Please design a short rinse pipe for the underside of a swinging robot arm, for the hair behind the ear and at the nape. 20 a year.

Measure from the head's centre: x out along the swing axis, y along the arm, z square to both. The arm's base has a water port about the line x = 214, y = −19, open toward −z: bore 10.1 mm, floor at z = −26, an O-ring 10 × 1.5 near the mouth. A wall from z = −35 to −41 has a hole of the same size. A flange 2 mm thick, welded round the pipe against the underside of that wall, takes an M4 screw into the wall at x = 214, y = −36; it keeps the pipe from sliding out or turning. Moving links and their guard reach down to z = −61.

Two spray nozzles sit on welded stubs with 4.4 mm spigots. A plug with a 5.9 mm spigot is welded into the pipe's far end. The jets must clear the guard when the hand is open, and land between y = 0 and 50 on a head of 100 mm radius. Flow is 0.4 l/min at 0.5 bar. Stay within 150 mm of the swing axis. Shampoo and warm water.

The two jets lie close together, so the shortest way to them is one bend and a straight run. From the port the tube drops to z = −80, which leaves 14 mm under the guard, turns through 20 mm radius and runs 124 mm at 45° between inward and along the arm. It ends at x = 112, y = 83, where the plug shuts it.

The straight run is simple to drill. The 4.5 mm holes for the stubs lie 88 and 110 mm from the bend, at y = 57 and 73, and are rolled by 25° and 40° toward the plane z = 0. The jets leave square to the pipe, back toward the ear, and land at about y = 8 and 36 on a 100 mm head. Both spots lie at nearly the same x, 88 and 86, so as the arm swings their tracks run only about 4.5 mm apart on the scalp.

Stainless 304 stands the shampoo and can be welded to the stubs. The outside is 10 mm, for the port's O-ring. A 2 mm wall gives the stubs enough metal to weld to, and the 6 mm bore is wide for 0.4 l/min.

The part in build123d (millimetres):

```python
"""Right nape pipe."""

import math
from build123d import *

Z = Vector(0, 0, 1)
CUT = Mode.SUBTRACT
ON_END = (Align.CENTER, Align.CENTER, Align.MIN)


def sin(degrees):
    return math.sin(math.radians(degrees))


def cos(degrees):
    return math.cos(math.radians(degrees))


def facing(at, way, across=None):
    """The place at `at` whose z points along `way`."""
    return Plane(origin=at, x_dir=across, z_dir=way).location


def rod(at, way, d, length, mode=Mode.ADD):
    with Locations(facing(at, way)):
        Cylinder(d / 2, length, align=ON_END, mode=mode)


def bore(at, way, d, depth):
    rod(at, way, d, depth, CUT)


def only(part):
    return part.part.solid()


box_xs = (130, 222)
box_in = 35
base_x = 206
base_mid = (base_x + box_xs[1]) / 2
pipe_at, pipe_d, pipe_wall, pipe_socket, pipe_z = (base_mid, -19), 10, 2, 9, 80
pipe_start = box_in - pipe_socket + 0.5
pipe_bend_r = 20
stub_hole = 4.5
pipe_runs = {"brow": (180, [37, (-90, pipe_bend_r), 43, (75, 125), 24]), "nape": (135, [124])}
pipe_nozzles = {"brow": ((80, 30), (130, 15), (182, 35), (234, 10), (285, 35)), "nape": ((88, 25), (110, 40))}


def pipe_edges(kind, side):
    """The centre line of a pipe that leaves the arm base toward side * z."""
    heading, run = pipe_runs[kind]
    way, up = Vector(cos(heading), sin(heading)), side * Z
    root = Vector(*pipe_at, side * pipe_start)
    knee = Vector(*pipe_at, side * (pipe_z - pipe_bend_r))
    at = knee + (up + way) * pipe_bend_r
    edges = [Edge.make_line(root, knee), Edge.make_tangent_arc(knee, up, at)]
    for step in run:
        if isinstance(step, tuple):
            angle, r = step
            edges.append(Edge.make_tangent_arc(at, way, at + way.rotate(Axis.Z, angle / 2) * 2 * r * abs(sin(angle / 2))))
            way = way.rotate(Axis.Z, angle)
        else:
            edges.append(Edge.make_line(at, at + way * step))
        at = edges[-1] @ 1
    return edges


def along_pipe(kind, side, distance=None):
    """A point of the centre line and its heading; without a distance, the pipe's end."""
    line = Wire(pipe_edges(kind, side)[2:])
    share = distance / line.length if distance else 1
    return line @ share, line % share


def nozzle_places(kind, side):
    spots = []
    for distance, roll in pipe_nozzles[kind]:
        at, way = along_pipe(kind, side, distance)
        aim = Z.cross(way) * cos(roll) - Z * side * sin(roll)
        spots.append(facing(at + aim * (pipe_d / 2 + 0.1), aim))
    return spots


kind = "nape"
side = -1

edges = pipe_edges(kind, side)
with BuildPart() as pipe:
    with BuildSketch(Plane(edges[0] @ 0, z_dir=edges[0] % 0)) as section:
        Circle(pipe_d / 2)
        Circle(pipe_d / 2 - pipe_wall, mode=CUT)
    sweep(path=Wire(edges))
    for place in nozzle_places(kind, side):
        bore(place.position, -Plane(place).z_dir, stub_hole, pipe_d / 2)

result = only(pipe)
```
